A telescopic shaft that turns a robot's tool has two halves, each with two 16 mm carbon rods, and a guide block at the end of each half runs on the other half's rods. All four rods lie on a 40 mm circle about the shaft's axis: the block's own pair at 45° and 225°, the sliding pair at 135° and 315°. The sliding rods run in bought flanged bushes, 18 mm outside, with a 16 mm sleeve and a 24 mm flange. Torque in the shaft peaks at 14 N·m, and the end stops can load the block with 3.3 kN along the shaft. It whips about at speed on the end of long rods, so it should stay under 90 g; 600 a year.

All four bores must be parallel and on pitch, or the shaft binds. The 6061 disc is turned from bar, then bored in one set-up on the mill.

It is 16 mm thick, the length of the bushes' sleeves, and 64 mm across, which leaves 3 mm outside the bush seats. Those are 18 H7 for a press fit.

The block's own rods are bonded into 16.1 mm bores. Two joints of 804 mm² share 3.3 kN at 2 MPa, and a 3 mm cross pin secures each. Peak torque puts 14 N·m / 40 mm = 350 N on a rod.

An 18 mm hole in the middle and four 11 mm holes between the rods take out 27 g and bring the block to 72 g. The thinnest web left is 2 mm.

CAD program (CadQuery, mm):

```python
"""Slider block."""

import cadquery as cq

LEAD_IN = 0.5
SHAFT_ROD_D = 16
SHAFT_PCD = 40
ROD_PIN_D = 3
ROD_PIN_AT = 9
SHAFT_BUSH = 18
SLIDER_D = 64
SLIDER_T = 16
SLIDER_HOLE = 18
LIGHTENING_D, LIGHTENING_PCD = 11, 48  # between the rods

ROD_BORE = SHAFT_ROD_D + 0.1

# One bore along the diameter pins both bonded rods
rod_pins = (
    cq.Workplane(
        cq.Plane(origin=(0, 0, ROD_PIN_AT - SLIDER_T), xDir=(0, 0, 1), normal=(1, 1, 0))
    )
    .circle((ROD_PIN_D + 0.1) / 2)
    .extrude(SLIDER_D / 2, both=True)
)

block = (
    cq.Workplane("XY")
    .circle(SLIDER_D / 2)
    .extrude(-SLIDER_T)
    .edges("%CIRCLE")
    .chamfer(LEAD_IN)
)

# Bonded rods, with a lead-in at the top
block = (
    cq.Workplane("XY")
    .add(block)
    .polarArray(SHAFT_PCD / 2, 45, 360, 2)
    .cskHole(ROD_BORE, ROD_BORE + 2 * LEAD_IN, 90)
    # Sliding rods
    .polarArray(SHAFT_PCD / 2, -45, 360, 2)
    .hole(SHAFT_BUSH)
    .pushPoints([(0, 0)])
    .hole(SLIDER_HOLE)
    .polarArray(LIGHTENING_PCD / 2, 0, 360, 4)
    .hole(LIGHTENING_D)
    .cut(rod_pins)
)

result = block
```
